A lift strut pulls on a target aircraft's wing with 8.1 kN, and this part takes that pull into a spruce spar 44 mm high and 30 mm thick. Take the strut's M8 pin as datum. The spar's centre line is parallel to the wing and 58 mm above it; the strut's pull runs at 16.6 degrees to the spar. The strut's flat end and the spar's front face lie in one plane, behind the part. The wing's lower skin is 26 mm above the pin and is open from 27 to 153 mm outboard. A rib 191 mm outboard has an opening 35 mm high round the spar's centre line, and the next rib's face is at 357 mm. Spruce bears about 2.1 kN on each M6 bolt through the spar. Make 9,600 a year.

The lower leg of this strap points exactly along the strut, so it isn't bent in its own plane. It meets the spar's centre line 194 mm outboard of the pin and then turns along the spar.

The wood sets the number of bolts. Five M6 at 44 mm pitch share the load at 1.6 kN each; the pull passes about 17 mm beside the group's middle, which raises the worst bolt to 1.9 kN, still under 2.1. Four bolts would take over 2 kN each before that extra.

S355, 28 mm wide and 5 mm thick, leaves 95 mm² beside the 9 mm pin hole: 85 MPa. Strap and strut lie side by side, which adds some bending at the pin, so the joint must be proved by a pull test. The width also passes the rib's 35 mm opening, and the outer end stops 2 mm short of the next rib.

The strap is flat and has no handed features, so one blanking die serves both wings. Its edges are brushed because hands meet them.

CAD program (FreeCAD, mm):

```python
"""Strut strap."""

import math
import FreeCAD as App
import Part
from FreeCAD import Vector

X, Y, Z = Vector(1, 0, 0), Vector(0, 1, 0), Vector(0, 0, 1)
CLEAR = {3: 3.4, 4: 4.5, 5: 5.5, 6: 6.6, 8: 9, 12: 12.5}  # clearance holes
STRUT_APEX_Z = 973
DIHEDRAL = 6
WING_ORIGIN = Vector(0, 815, 1255)  # where the leading edges would meet
STRAP_T = 5
STRUT_STATION, STRUT_DROP = 715, 58
STRUT_STRAP_W = 28
STRUT_STRAP_BOLTS = range(880, 1057, 44)


def polar(centre, radius, degrees):
    angle = math.radians(degrees)
    return centre + Vector(radius * math.cos(angle), radius * math.sin(angle), 0)


def drill(shape, points, d):
    """Holes through the strap, square to it."""
    holes = [Part.makeCylinder(d / 2, 2 * STRAP_T, point - Z * STRAP_T) for point in points]
    return shape.cut(holes)


def make_strut_strap():
    """It carries the strut's line, with 8.1 kN at 8.5 g, on to the middle of the spar.
    X runs outboard along the spar's centre line from the aircraft's middle, Y up; the strut's pin is at (715, -58)."""
    head = WING_ORIGIN + App.Rotation(Y, -DIHEDRAL).multVec(Vector(STRUT_STATION, 0, -STRUT_DROP))
    slope = math.degrees(math.atan2(head.z - STRUT_APEX_Z, head.x)) - DIHEDRAL
    pin = Vector(STRUT_STATION, -STRUT_DROP, 0)
    knee = Vector(STRUT_STATION + STRUT_DROP / math.tan(math.radians(slope)), 0, 0)
    inner, outer = Vector(STRUT_STRAP_BOLTS[0], 0, 0), Vector(STRUT_STRAP_BOLTS[-1], 0, 0)
    back = math.degrees(math.atan2(inner.y - pin.y, inner.x - pin.x))  # slope of the upper edge
    r = STRUT_STRAP_W / 2

    pin_low, pin_high = polar(pin, r, slope - 90), polar(pin, r, back + 90)
    corner = knee + Vector(r * math.tan(math.radians(slope / 2)), -r, 0)
    outer_low, outer_high = outer - Y * r, outer + Y * r
    inner_high, inner_back = inner + Y * r, polar(inner, r, back + 90)
    outline = Part.Wire([
        Part.LineSegment(pin_low, corner).toShape(),
        Part.LineSegment(corner, outer_low).toShape(),
        Part.Arc(outer_low, outer + X * r, outer_high).toShape(),
        Part.LineSegment(outer_high, inner_high).toShape(),
        Part.Arc(inner_high, polar(inner, r, 90 + back / 2), inner_back).toShape(),
        Part.LineSegment(inner_back, pin_high).toShape(),
        Part.Arc(pin_high, polar(pin, r, 180 + (back + slope) / 2), pin_low).toShape(),
    ])
    outline.translate(Z * (-STRAP_T / 2))
    strap = Part.Face(outline).extrude(Z * STRAP_T)
    strap = drill(strap, [pin], CLEAR[8])
    return drill(strap, [Vector(station, 0, 0) for station in STRUT_STRAP_BOLTS], CLEAR[6])


result = make_strut_strap()
Part.show(result)
```
